- Holds a walking frame's battery on the bend of a low tube, beside a leg.
- Datum: the middle of the case's underside, resting on the bend; x along the battery, y toward the patient, z up.
- Battery: 113 x 70 x 85 mm, 1.8 kg, smooth-sided. It must come out by hand.
- Bend: 25.4 mm tube, 85 mm centre-line radius, centred at x = -11, y = 50.
- Leg: 25.4 mm tube. Its axis passes through (-5.4, -55.4, 45.8) and leans 6° toward +y and 6° toward +x, over the case. A 4 mm lead runs up its +x side, 15 mm from the axis, and shares the case's tie.
- The frame flexes, so contact with the leg must yield.
- The lid's underside lies at z = 89. Its two barbs, 16 mm wide and 4.5 mm high, point inward at y = -25 with their tops at z = 72.8, and reach x = ±57.7.
- Jolts: up to 55 N.
- Dry rooms; one a year.

The leg leans over the case, so the battery can't be lifted straight out. I keep three walls high and cut the patient's side down to 18 mm above the floor. The battery is lifted over that lip and drawn out toward +y. Notches 26 mm wide and 26 mm deep in both end walls let finger and thumb grip its smooth sides.

Walls are 2 mm and the floor 3 mm, with 0.5 mm of play round the battery. Outside, that makes 118 x 75 x 89 mm.

Two 3.6 mm cable ties hold the floor to the bend. They pass over 1.4 mm of floor and lie 0.4 mm below its surface, so the battery doesn't sit on them. A lug on the back takes a third tie round the leg. Its face stands 2.1 mm off the tube, which leaves room for a squeezed foam pad that gives when the frame flexes. A back wall of full height would spoil this: its top edge would stand only 0.6 mm off the leaning leg, and strike it before the foam had given much. So I cut that wall down to z = 70 over a width of 40 mm, centred on x = -1, which leaves 2.6 mm.

Windows 17 x 5 mm catch the lid's barbs. Sintered PA12 makes the curved tie passages without cores or supports.

The model, in OpenSCAD:

```openscad
// Battery case.

$fn = 96;
eps = 0.02;

TUBE_D = 25.4;
TUBE_R = TUBE_D / 2;
BEND_R = 85;  // one die makes all bends
WHEEL_D = 80;
LEG_X = 247;  // where the front leg's line meets the drive axis
TOE = 2;  // the side frames open to the rear and lean together at the top
LEAN = 1;
FRONT_RAKE = 6.5;
BRACE_Z = 189;
BRACE_SLOPE = 1.7;  // the brace rises to the rear
CORNER_TURN = 41;  // the corner bolts point this far from straight across
CORNER_WEB = 1;
BATTERY_L = 113;
BATTERY_W = 70;
BATTERY_H = 85;
CASE_WALL = 2;
CASE_FLOOR = 3;
CASE_PLAY = 0.5;
CASE_LIP = 18;  // the leg leans over the case, so the battery is lifted over this low wall and drawn out inward
CASE_L = BATTERY_L + 2 * (CASE_WALL + CASE_PLAY);
CASE_W = BATTERY_W + 2 * (CASE_WALL + CASE_PLAY);
CASE_H = BATTERY_H + CASE_FLOOR + 2 * CASE_PLAY;
CASE_ALONG = 11;  // its middle from the brace's corner
CASE_IN = 35;
CASE_TIE_TURNS = [-27, 35];  // floor ties, round the bend from its middle
CASE_TIE_SPAN = 12;
CASE_LUG_Z = 245;
CASE_LUG_T = 6;  // leans on the leg through a foam pad, so that the frame flexes freely
CASE_LUG_W = 12;
PAD_L = 24;
PAD_W = 10;
PAD_T = 3;
PAD_SQUEEZE = 0.9;
PAD_RISE = TUBE_R + PAD_T - PAD_SQUEEZE;
NOTCH_W = 26;  // for finger and thumb, in both end walls under the lid's flaps
NOTCH_H = 26;
NOTCH_R = 6;
DIP_X = -1;  // the back wall is cut down here, clear of the leaning leg
DIP_W = 40;
DIP_Z = 70;
BARB_W = 16;
BARB_H = 4.5;
BARB_Y = -25;
BARB_DOWN = 16;
HEAVY_TIE = [3.6, 1.2];
TIE_WAY_W = 4.8;
TIE_WAY_T = 1.8;
LEAD_D = 4;
LANE = TUBE_R + LEAD_D / 2 + 0.3;  // from a tube's axis to a lead that is tied to it
KNEE_TURN = -45;
X = [1, 0, 0];
Y = [0, 1, 0];
Z = [0, 0, 1];

// The direction start, turned by angle toward a direction square to it.
function swing(start, toward, angle) = start * cos(angle) + toward * sin(angle);

function normalized(v) = v / norm(v);

function square_to(axis, way) = normalized(way - axis * (way * axis));

FOOT = [LEG_X, 0, WHEEL_D / 2];
REARWARD = swing(Y, X, TOE);
UPWARD = swing(Z, cross(Z, REARWARD), LEAN);
FRONT_UP = swing(UPWARD, REARWARD, FRONT_RAKE);
LEG_OUT = square_to(FRONT_UP, X);
LEG_BACK = cross(FRONT_UP, LEG_OUT);

function front_leg(z) = FOOT + FRONT_UP * ((z - FOOT[2]) / FRONT_UP[2]);

CORNER_IN = swing(-LEG_OUT, LEG_BACK, CORNER_TURN);
CORNER = front_leg(BRACE_Z) + CORNER_IN * (TUBE_D + CORNER_WEB);
BRACE_UP = swing(Z, -Y, BRACE_SLOPE);
BEND_IN = square_to(BRACE_UP, CORNER_IN);
BEND_ALONG = cross(BEND_IN, BRACE_UP);
CASE_AXES = [BEND_ALONG, BEND_IN, BRACE_UP];
CASE_ORIGIN = CORNER + BEND_ALONG * CASE_ALONG + BEND_IN * CASE_IN + BRACE_UP * TUBE_R;

function round_at(reach, turn, r) = [reach * cos(turn), reach * sin(turn), r];

// Rounds are [x, y, radius].
TUBE_ROUND = [0, 0, TUBE_R];
SHARP = 0.05;
CASE_LOOP = [
    TUBE_ROUND,
    for (s = [-1, 1]) [TUBE_R + CASE_FLOOR - HEAVY_TIE[1] - 0.4, s * CASE_TIE_SPAN / 2, SHARP]
];
CASE_LUG_LOOP = [
    TUBE_ROUND,
    for (s = [-1, 1]) [PAD_RISE + 1.2, s * PAD_W / 2, 0.5],
    round_at(LANE, 180 + KNEE_TURN - CORNER_TURN, LEAD_D / 2 + 0.6)
];

CATCH_Z = CASE_H - BARB_DOWN;  // upper edge of the windows that the lid's barbs enter

// The face inside a band that is drawn tight about the rounds, grown all round.
module band(rounds, grow) {
    hull()
        for (c = rounds)
            translate([c[0], c[1]])
                circle(c[2] + grow);
}

// The passage that a tie needs through a piece.
module tie_way(rounds) {
    linear_extrude(TIE_WAY_W, center = true)
        difference() {
            band(rounds, TIE_WAY_T);
            band(rounds, 0);
        }
}

module rounded_rectangle(l, w, r) {
    offset(r = r)
        square([l - 2 * r, w - 2 * r], center = true);
}

// A box centred on x and y that stands on z = 0.
module standing_box(l, w, h) {
    translate([-l / 2, -w / 2, 0])
        cube([l, w, h]);
}

// On the front leg's axis: x toward the case, z down the leg.
module at_lug() {
    z_dir = -FRONT_UP;
    x_dir = square_to(z_dir, BEND_IN);
    y_dir = cross(z_dir, x_dir);
    at = front_leg(CASE_LUG_Z) - CASE_ORIGIN;
    multmatrix([
        for (a = CASE_AXES) [a * x_dir, a * y_dir, a * z_dir, a * at],
        [0, 0, 0, 1]
    ])
        children();
}

// On the brace's axis, so far round its bend: x up, z along the tube.
module at_bend(turn) {
    translate([-CASE_ALONG, BEND_R - CASE_IN, -TUBE_R])
        rotate([0, 0, turn])
            translate([0, -BEND_R, 0])
                rotate([180, -90, 0])
                    children();
}

difference() {
    union() {
        linear_extrude(CASE_H)
            rounded_rectangle(CASE_L, CASE_W, CASE_WALL);
        at_lug()
            translate([PAD_RISE, -CASE_LUG_W / 2, -PAD_L / 2])
                cube([CASE_LUG_T, CASE_LUG_W, PAD_L]);
    }

    at_lug()
        tie_way(CASE_LUG_LOOP);

    // battery space
    translate([0, 0, CASE_FLOOR])
        standing_box(CASE_L - 2 * CASE_WALL, CASE_W - 2 * CASE_WALL, CASE_H);

    // low wall
    translate([0, CASE_W / 2, CASE_FLOOR + CASE_LIP])
        standing_box(CASE_L - 2 * CASE_WALL, 2 * CASE_WALL + eps, CASE_H);

    // dip in the back wall
    translate([DIP_X, -CASE_W / 2, DIP_Z])
        standing_box(DIP_W, 2 * CASE_WALL + eps, CASE_H);

    for (turn = CASE_TIE_TURNS)
        at_bend(turn)
            tie_way(CASE_LOOP);

    // barb windows
    translate([0, BARB_Y, CATCH_Z - BARB_H - CASE_PLAY])
        standing_box(2 * CASE_L, BARB_W + 2 * CASE_PLAY, BARB_H + CASE_PLAY);

    // finger notches
    translate([0, 0, CASE_H])
        rotate([90, 0, 90])
            linear_extrude(2 * CASE_L, center = true)
                rounded_rectangle(NOTCH_W, 2 * NOTCH_H, NOTCH_R);
}
```
